Behind a robot's radar panel, this part joins the panel's housing and a camera to the arm's wrist. Heights are from the wrist's axis. At the rear it meets a knuckle, 47.5 mm wide from -20 to +92 mm, with four M5 threads at 16 mm to each side, 22 and 60 mm up. In front lies the housing's flat back, 76 mm wide from -100 to +116, with M5 threads 26 mm to each side at -86 and +103. An M28 camera must look forward over the panel, whose top edge is at +122 and whose face is about 110 mm ahead. The head weighs 3.5 kg with its payload, centred about 100 mm ahead, and takes 5 g jolts. Outdoor use, 25 a year.

All three neighbours have parallel faces, so a flat plate is enough: 6061-T6, 5 mm thick, laser cut and drilled in a jig.

A 5 g jolt gives 3.5 x 9.81 x 5 = 172 N, or 17 N m at 100 mm. The housing's screws, 189 mm apart, turn that into 91 N. The lower pair sits 66 mm below the knuckle, so while it is pressed back the plate bends with 6 N m: 6,000 / (76 x 5² / 6) = 19 MPa. On the rebound it pulls forward, and the plate is held only by the knuckle's lower screws, 108 mm above: 91 x 108 = 9,800 N mm. The window and the countersinks leave about 54 mm of width there: 9,800 / (54 x 5² / 6) = 44 MPa. Should a forward jolt put all 172 N on that pair, it is 83 MPa, against a yield of about 276 MPa.

The plate is as wide as the housing's back, 76 mm, and narrows above it to a 52 mm mast that ends 228 mm up. The camera's 28.3 mm hole is at 202 mm, 80 mm above the panel's top, so it also sees downward past the panel.

The knuckle's screws are countersunk from the front, because the housing has to lie flat over them. A 22 x 36 mm window saves weight where the knuckle backs the plate.

The part in build123d (millimetres):

```python
"""Wrist plate, drawn flat as seen from behind: x to the right, y up from the wrist's axis, z to the rear. Its front face lies on z = 0."""

import math
from collections import namedtuple
from build123d import *

KNUCKLE_BOLTS = [(u * 16, z) for u in (-1, 1) for z in (22, 60)]
WRIST_PLATE_T, WRIST_PLATE_X, MAST_X, MAST_TOP, CAMERA_Z = 5, 38, 26, 228, 202
WRIST_WINDOW = (22, 36)  # in front of the knuckle
MOUNT_Z = (-100, 116)
MOUNT_BOLTS = [(u * 26, z) for u in (-1, 1) for z in (-86, 103)]
CAMERA_THREAD = 28
PITCH = {3: 0.5, 4: 0.7, 5: 0.8, 8: 1.25}
CLEARANCE = {3: 3.4, 4: 4.5, 5: 5.5}
LEAD_IN = 0.5
REAM = 0.25
UP = (0, 0, 1)


def wrapped(circles):
    """The face inside a line drawn tight, anticlockwise, round circles (x, y, r); a negative r is a hollow, 0 a corner."""
    runs = []
    for (x0, y0, r0), (x1, y1, r1) in zip(circles, circles[1:] + circles[:1]):
        span = Vector(x1 - x0, y1 - y0)
        along = span.normalized().rotate(Axis.Z, math.degrees(math.asin((r1 - r0) / -span.length)))
        out = Vector(along.Y, -along.X)
        runs.append((Vector(x0, y0) + out * r0, Vector(x1, y1) + out * r1, along))
    edges = []
    for (start, end, along), (following, _, _) in zip(runs, runs[1:] + runs[:1]):
        edges.append(Edge.make_line(start, end))
        if (following - end).length > 1e-6:
            edges.append(Edge.make_tangent_arc(end, along, following))
    return Face(Wire(edges))


def corner_circles(corners):
    """Corners (x, y) or (x, y, radius) as the circles that round them."""
    circles = []
    for before, corner, after in zip(corners[-1:] + corners[:-1], corners, corners[1:] + corners[:1]):
        at, r = Vector(*corner[:2]), corner[2] if len(corner) > 2 else 0
        a, b = (Vector(*before[:2]) - at).normalized(), (Vector(*after[:2]) - at).normalized()
        centre = at + (a + b).normalized() * (r / math.sin(math.radians(a.get_angle(b)) / 2)) if r else at
        circles.append((centre.X, centre.Y, math.copysign(r, b.cross(a).Z)))
    return circles


def outline(corners):
    """A polygon with rounded corners."""
    area = sum(a[0] * b[1] - b[0] * a[1] for a, b in zip(corners, corners[1:] + corners[:1]))
    return wrapped(corner_circles(corners if area > 0 else corners[::-1]))


def section(profile):
    """The half section (r, z) of a turned piece; a third number chamfers that corner."""
    points = []
    for before, corner, after in zip(profile[-1:] + profile[:-1], profile, profile[1:] + profile[:1]):
        at = Vector(corner[0], 0, corner[1])
        points += [at + (Vector(p[0], 0, p[1]) - at).normalized() * corner[2] for p in (before, after)] if len(corner) > 2 else [at]
    return Face(Wire.make_polygon(points))


Bore = namedtuple("Bore", "kind at along d depth sink", defaults=[0])


def plain(at, along, d, depth):
    return Bore("plain", at, along, d, depth)


def clear(at, along, m, depth):
    return plain(at, along, CLEARANCE[m], depth)


def sunk(at, along, m, depth):
    """A clearance hole, countersunk for ISO 10642."""
    return Bore("plain", at, along, CLEARANCE[m], depth, round(2.24 * m + 0.04, 1))


def seat(at, along):
    """The place of a screw or tool that enters at a point, going along."""
    return Location(Plane(origin=at, z_dir=-Vector(along)))


def drill(holes):
    """Cuts a list of holes in the piece that is being built."""
    cutters = []
    for hole in holes:
        r = hole.d / 2
        profile = [(0, 0), (hole.sink / 2, 0), (r, r - hole.sink / 2)] if hole.sink else [(0, 0), (r, 0)]
        profile.append((r, -hole.depth))
        if hole.kind in ("blind", "dowel"):
            core, floor = (r - PITCH[hole.d] / 2, hole.depth + 2 * PITCH[hole.d]) if hole.kind == "blind" else (r - REAM / 2, hole.depth + LEAD_IN)
            profile += [(core, -hole.depth), (core, -floor), (0, -floor - 0.6 * core)]
        else:
            profile.append((0, -hole.depth))
        cutters.append(seat(hole.at, hole.along) * Solid.revolve(section(profile), 360, Axis.Z))
    add(cutters, mode=Mode.SUBTRACT)


WRIST_PLATE_HOLES = ([sunk((*at, 0), UP, 5, WRIST_PLATE_T) for at in KNUCKLE_BOLTS] + [clear((*at, 0), UP, 5, WRIST_PLATE_T) for at in MOUNT_BOLTS]
                     + [plain((0, CAMERA_Z, 0), UP, CAMERA_THREAD + 0.3, WRIST_PLATE_T)])

half = [(WRIST_PLATE_X, MOUNT_Z[0], 3), (WRIST_PLATE_X, MOUNT_Z[1], 3), (MAST_X, MOUNT_Z[1] + 8, 6), (MAST_X, MAST_TOP, MAST_X - 1)]
with BuildPart() as plate:
    with BuildSketch():
        add(outline(half + [(-x, z, r) for x, z, r in half[::-1]]))
        RectangleRounded(*WRIST_WINDOW, 5, mode=Mode.SUBTRACT)
    extrude(amount=WRIST_PLATE_T)
    drill(WRIST_PLATE_HOLES)

result = plate.part
```
